- Two of these hold the top pin of a lifting actuator in a floor-sweeping robot. The actuator hangs from the pin and lifts a brush deck.
- The pin is 8 mm in diameter and horizontal. Its axis lies 26 mm from the face of a vertical 4 mm steel bulkhead, which carries the lugs.
- The actuator's eye is 20 mm wide and sits between the two lugs.
- For each lug the bulkhead has two slots, 6.4 mm high and 5.4 mm wide, centred 6.5 mm above and below the axis of the resting pin.
- In normal work the pin must rest at a fixed lowest height. When the deck meets a sill, pin and actuator must be free to rise 14 mm and drop back.
- The actuator's body, 36 mm in diameter, begins 28 mm below the pin and rises with it.
- Load: 750 N downward on the pin if the deck jams, shared by both lugs.
- Indoors, dusty. 400 a year.

The pin needs a firm seat below and free travel above, so the hole becomes an upright slot. It is 8.3 mm wide and 22.3 mm long, which gives the 8 mm pin 14.3 mm of travel. The deck's weight keeps the pin at the foot of the slot, so no spring is needed.

A flat plate of 5 mm S235 does the job, laser-cut complete with its slot and welded to the bulkhead. Each lug takes 375 N. On the pin's 8 x 5 mm seat that is 9 MPa. At the root, 375 N x 26 mm on a section 36 mm high and 5 mm thick also gives 9 MPa.

About 7 mm of metal stays round the slot's ends and outer side. The lower edge lies 11 mm below the resting pin, and the raised actuator body comes up to 14 mm, so 3 mm remain. Two tabs, 6 mm wide, set height and squareness for welding.

CAD program (build123d, mm):

```python
"""Actuator lug. The deck's weight keeps the pin at the foot of the slot; a step under the deck lifts it, actuator and all.
Drawn lying down: x points up from the height of the resting pin's axis, and y away from the bulkhead's face."""

from math import radians, sin, tan
from build123d import *

FRAME_T = 4
FRONT_WALL_Y = -100
LUG_T = 5
TAB = 16
LUG_TAB = 6
LUG_TAB_AT = 6.5
TAB_DEEP = 2.5
LINK_PIN = 8
LINK_Y = -70
FLOAT = 14
UP = (Align.CENTER, Align.CENTER, Align.MIN)
CUT = Mode.SUBTRACT
SIDES = (1, -1)


def outline(points, plane=Plane.XY):
    """A face through corners (u, v) or (u, v, radius)."""
    corners, spans, edges = [Vector(p[0], p[1]) for p in points], [], []
    for k, (p, here) in enumerate(zip(points, corners)):
        a, b = (corners[k - 1] - here).normalized(), (corners[(k + 1) % len(points)] - here).normalized()
        radius, half = p[2] if len(p) > 2 else 0, radians(a.get_angle(b) / 2)
        spans.append([here + a * radius / tan(half), here + (a + b).normalized() * (radius / sin(half) - radius), here + b * radius / tan(half)] if radius else [here])
    for span, following in zip(spans, spans[1:] + spans[:1]):
        if len(span) > 1:
            edges.append(Edge.make_three_point_arc(*span))
        if (following[0] - span[-1]).length > 1e-4:
            edges.append(Edge.make_line(span[-1], following[0]))
    face = Face(Wire(edges))
    return (face if face.normal_at().Z > 0 else -face).transform_shape(plane.reverse_transform)


def pegs(places, d, z0, z1, mode=Mode.ADD):
    """Cylinders along the z of each place."""
    with Locations(*places):
        with Locations((0, 0, min(z0, z1))):
            Cylinder(d / 2, abs(z1 - z0), align=UP, mode=mode)


def bores(places, d, z0, z1):
    pegs(places, d, z0, z1, CUT)


def slab(points, plane, start, end, mode=Mode.ADD):
    """Extrudes corners on a plane between two offsets."""
    extrude(outline(points, plane.offset(start)), end - start, dir=plane.z_dir, mode=mode)


def stadium(w, h, plane, start, end, mode=Mode.ADD):
    with BuildSketch(plane.offset(start)) as sketch:
        SlotOverall(w, h)
    extrude(sketch.sketch, end - start, dir=plane.z_dir, mode=mode)


def pair(half, z=0):
    return [Pos(s * half, 0, z) for s in SIDES]


def each(frames, places):
    return [f * p for f in frames for p in places]


def tabs(places, t, wide=TAB):
    with Locations(*places):
        Box(wide, TAB_DEEP, t, align=(Align.CENTER, Align.MAX, Align.MIN))


LUG_TABS = pair(LUG_TAB_AT)
width = 22
holes = [LINK_Y - FRONT_WALL_Y - FRAME_T]
pin = LINK_PIN
slot = FLOAT
heel = 0
play = 0.2

with BuildPart() as plate:
    r = width / 2
    slab([(-r, 0), (r + slot + heel, 0), (r + slot, max(holes) + r, r), (-r, max(holes) + r, r)], Plane.XY, 0, LUG_T)
    tabs(each([Pos(heel, 0)], LUG_TABS), LUG_T, LUG_TAB)
    if slot:
        stadium(pin + 0.3 + slot, pin + 0.3, Plane(Pos(slot / 2 + 0.15, holes[0])), 0, LUG_T, CUT)
    else:
        bores([(0, h) for h in holes], pin + play, 0, LUG_T)

result = plate.part
```
